A small circuit board on the back of a stepper motor needs a cover against dust and stray fingers while the motor is handled. Take the motor's rear face, 42 mm square, and its shaft axis as datum. The board is 30 x 26 mm, reaches 15 mm below and 11 mm above the axis, and lies from 10 to 11.2 mm off the face. It rests on two spacers at 11 mm across and 7.5 mm up, and diagonally opposite. Each ends in a 3.6 mm pilot that stands 0.7 mm beyond the board, with an M2 thread inside. The same screws must clamp the board. A 4.8 mm cable leaves upward, 3.4 mm to the side away from the upper spacer, centred about 8 mm off the face. An outer motor cover leaves 16.6 mm behind the motor and 42 mm of width. We make 4,000 motors like this a year.

At 4,000 a year a moulded cup in PC-ABS is the obvious form: 36 mm square, 14.5 mm deep, with 1.2 mm walls and 1 degree of draft. Its back lies 14.9 mm off the motor, 1.7 mm inside the outer cover.

The screws must clamp the board and not the cap's rim. Two inner bosses therefore press on the board round the pilots, while the rim stays 0.4 mm off the motor. Each boss has a pocket of 3.8 x 0.9 mm, so the pilot centres the cap without bottoming. Counterbores of 4.4 x 1.8 mm sink the M2 heads below the surface.

For the cable, a notch 7 mm wide is open to the rim, so the cap goes on after the cable is plugged in. The open notch also lets core and cavity form everything in a plain two-part mould.

The model, in build123d:

```python
"""Encoder cap: the origin is on the motor's axis at the cap's rim, 0.4 off the motor's rear face; y is up, and -z points away from the motor."""

from build123d import *

CLEARANCE = {2: 2.4, 3: 3.4, 5: 5.5, 6: 6.6, 8: 9}
DRAFT_IN = 3
ENCODER_SCREWS = [(11, 7.5), (-11, -7.5)]
BOARD_T = 1.2
STANDOFF_L = 10
CAP_W, CAP_WALL, CAP_R, CAP_BOSS, CAP_CBORE, CAP_RECESS, CAP_NOTCH = 36, 1.2, 3, (6.6, 3.7), (4.4, 1.8), (3.8, 0.9), (7, 12)
CAP_GAP = 0.4  # its rim stays clear of the motor, so that the screws clamp the board
CAP_L = STANDOFF_L + BOARD_T + CAP_BOSS[1] - CAP_GAP
LEAD_PITCH = 6.8
TOP = (Align.CENTER, Align.CENTER, Align.MAX)
BACKWARD = (180, 0, 0)


def cap_room():
    with BuildPart() as room:
        with BuildSketch():
            RectangleRounded(CAP_W - 2 * CAP_WALL, CAP_W - 2 * CAP_WALL, CAP_R - CAP_WALL)
        extrude(amount=CAP_WALL - CAP_L, taper=1)
        with Locations([(x, y, CAP_GAP - STANDOFF_L - BOARD_T) for x, y in ENCODER_SCREWS]):
            Cone(CAP_BOSS[0] / 2 + 0.1, CAP_BOSS[0] / 2, CAP_BOSS[1], align=TOP, mode=Mode.SUBTRACT)
            Cone(CAP_RECESS[0] / 2, CAP_RECESS[0] / 2 + 0.2, CAP_RECESS[1], align=TOP)
        fillet(room.edges().group_by(Axis.Z)[0], 0.4)
    return room.part


def cap_notch():
    """The way out for the encoder lead."""
    with BuildPart() as notch:
        with BuildSketch():
            with Locations((-LEAD_PITCH / 2, CAP_W / 2)):
                Rectangle(CAP_NOTCH[0], 4 * CAP_WALL)
        extrude(amount=-CAP_NOTCH[1], taper=DRAFT_IN)
    return notch.part


room, notch = cap_room(), cap_notch()
with BuildPart() as cap:
    with BuildSketch():
        RectangleRounded(CAP_W, CAP_W, CAP_R)
    extrude(amount=-CAP_L, taper=1)
    fillet(cap.edges().group_by(Axis.Z)[0], 1)
    add([room, notch], mode=Mode.SUBTRACT)
    with Locations([Location((x, y, -CAP_L), BACKWARD) for x, y in ENCODER_SCREWS]):
        CounterBoreHole(CLEARANCE[2] / 2, CAP_CBORE[0] / 2, CAP_CBORE[1])

result = cap.part
```
